Each hip drive of a walking brace hangs on this part, which joins the drive's housing to a 7.94 mm pelvic band and passes on 40 N m about the hip axis and 55 N m of tilt. Measured from the hip axis on the band's outer face, x to the rear and y up, the band has 5.5 mm holes at (0, 64.5), (0, 48.5) and (±29, −6) for M5 screws from inside, and 5 mm dowel holes at (±30, 9); the housing stands on the outer face with three M5 threads at 34 mm radius, at 69°, 90° and 111°, the outer two inside 8 mm hollow dowels that reach in 3 mm. A 14.5 mm hub nose turns on the axis, an angle sensor with M2 screws at (±13.5, 0) sits on the band side, in a 38 mm window of the band, a crank sweeps past 7 mm from the band, and the yearly need is 40.

Torque goes through the dowels, not the screws: 40 N m over two pins 60 mm apart is 670 N each. The tilt goes to the screws. A strap 21 mm wide carries two of them high up, so 55 N m over 70.5 mm pulls with only 0.78 kN.

The plate is 7075-T6, 6.35 mm thick, which leaves 0.65 mm under the crank and gives the band's M5 screws 6 mm of thread. Below the strap it is a disc of 41 mm radius, cut flat at y = −18. A 16 mm bore clears the hub's nose.

The housing's screws enter from the band side, so their heads are countersunk flush. The blank is cut by laser, and the hollow dowels' seats and the screw holes are made in one set-up, from the outer face. The plate is then turned over for the countersinks. The two plain dowel holes are reamed together with the band, so the holes of both pieces line up.

The model, in CadQuery:

```python
"""Hip plate."""

import math
import cadquery as cq

CLEARANCE = {2: 2.4, 2.5: 2.9, 3: 3.4, 4: 4.5, 5: 5.5, 6: 6.6, 10: 10.5}
FLAT_HEAD = 2.24  # ISO 10642: head over thread
DOWEL_PRESS = 0.02
REAM_STOCK, REAM_ROOM = 0.2, 0.6
PLATE_THICK, PLATE_RADIUS, PLATE_BOTTOM = 6.35, 41, -18
STRAP_WIDTH, STRAP_TOP = 21, 79
PLATE_SCREWS = [(0, 64.5), (0, 48.5), (-29, -6), (29, -6)]
PLATE_DOWELS = [(-30, 9), (30, 9)]
PLATE_DOWEL_D = 5
BRIDGE_CIRCLE = 34
BRIDGE_SCREW_SPREAD = 21
BRIDGE_DOWEL_D, BRIDGE_DOWEL_LENGTH = 8, 6  # hollow, round the two outer screws
PLATE_BORE = 16
ENCODER_PITCH = 27


def polar(radius, degrees):
    return radius * math.cos(math.radians(degrees)), radius * math.sin(math.radians(degrees))


def circle_of(pcd, count, start=0):
    return [polar(pcd / 2, start + 360 * k / count) for k in range(count)]


def dowel_hole(d):
    """Reamed under size, so that an m6 pin stays in."""
    return d - DOWEL_PRESS


def reamed(body, points, d, depth):
    """A reamed seat, with the drilled step that the reamer needs under it."""
    drill = round(d - REAM_STOCK, 1)
    return body.pushPoints(points).hole(d, depth).pushPoints(points).hole(drill, depth + REAM_ROOM)


def countersink(d):
    return cq.Workplane(obj=cq.Solid.makeCone(FLAT_HEAD * d / 2, 0, FLAT_HEAD * d / 2))


BRIDGE_SCREWS = [polar(BRIDGE_CIRCLE, 90 + k * BRIDGE_SCREW_SPREAD) for k in (-1, 0, 1)]
BRIDGE_DOWELS = BRIDGE_SCREWS[::2]
ENCODER_SCREWS = circle_of(ENCODER_PITCH, 2)


def hip_plate_blank():
    strap = STRAP_WIDTH / 2
    strap_end = STRAP_TOP - strap
    shoulder = math.sqrt(PLATE_RADIUS**2 - strap**2)
    corner = math.sqrt(PLATE_RADIUS**2 - PLATE_BOTTOM**2)
    return (
        cq.Workplane("XY")
        .moveTo(-corner, PLATE_BOTTOM)
        .lineTo(corner, PLATE_BOTTOM)
        .threePointArc((PLATE_RADIUS, 0), (strap, shoulder))
        .lineTo(strap, strap_end)
        .threePointArc((0, STRAP_TOP), (-strap, strap_end))
        .lineTo(-strap, shoulder)
        .threePointArc((-PLATE_RADIUS, 0), (-corner, PLATE_BOTTOM))
        .close()
        .extrude(PLATE_THICK)
        .edges("|Z")
        .filter(lambda e: e.Center().y < PLATE_RADIUS)
        .fillet(7)
    )


plate = hip_plate_blank().faces(">Z").workplane(origin=(0, 0, 0)).hole(PLATE_BORE)
plate = reamed(plate, BRIDGE_DOWELS, dowel_hole(BRIDGE_DOWEL_D), BRIDGE_DOWEL_LENGTH / 2)
for points, d in ((PLATE_SCREWS, 5), (PLATE_DOWELS, dowel_hole(PLATE_DOWEL_D)), (BRIDGE_SCREWS, CLEARANCE[5]), (ENCODER_SCREWS, 2)):
    plate = plate.pushPoints(points).hole(d)
for x, y in BRIDGE_SCREWS:
    plate = plate.cut(countersink(5).translate((x, y, 0)))

result = plate
```
